Lime and sawdust leave the end of a fast belt at 4 m/s, and some of it drifts forward onto the machine's wheel. Design a plate that lengthens the belt's front side wall past the end roller.

Datum: the end roller's axis, with x outward along the throw and y up, square to the belt. The wall is 3 mm thick and ends at x = 48; its top edge is at y = 104. It has a single 9 mm hole at (8, 74), and the plate goes on its outer face. The belt's surface runs at y = 32.5. An axle collar below may reach y = 12.

The guide should reach about 100 mm past the axis. The farmer should be able to trim its angle with one spanner. 60 a year.

The load is only flying bedding, but lime scours paint and zinc away. So the plate is stainless 304, 3 mm thick, laser-cut and tumbled to take the edge off.

One 9 mm hole takes an M8 bolt. With a single bolt the plate can be turned to raise or lower its outer end and then clamped. It stays in the wall's plane, so it holds back the drift but does not steer the throw.

From the hole it reaches 95 mm outward, to x = 103, which is 55 mm beyond the wall's end. Behind the hole it runs back 20 mm, which gives 60 mm of overlap on the wall to clamp against. Its lower edge is at y = 34, just above the belt's surface and 22 mm clear of the collar. Its top at y = 100 stays just under the wall's. The outer end stands upright, since the bedding flies off at the belt's surface: an end that sloped back to x = 60 at the bottom would guide it there for only 12 mm beyond the wall, and end 40 mm short of the 100 asked for. All corners have a 4 mm radius.

The part in CadQuery (millimetres):

```python
"""Deflector, from the middle of its hole on the wall's outer face: -x points outward along the throw, y up."""

import cadquery as cq

T3 = 3.04
CLEAR = {3: 3.2, 4: 4.5, 5: 5.5, 6: 6.6, 8: 9, 10: 11, 12: 13.5}
WING_L = 95

result = (
    cq.Workplane("XY")
    .polyline([(20, -40), (20, 26), (-40, 26), (-WING_L, 22), (-WING_L, -40)])
    .close()
    .extrude(T3)
    .edges("|Z")
    .fillet(4)
    .faces(">Z")
    .workplane(origin=(0, 0, 0))
    .hole(CLEAR[8])
)
```
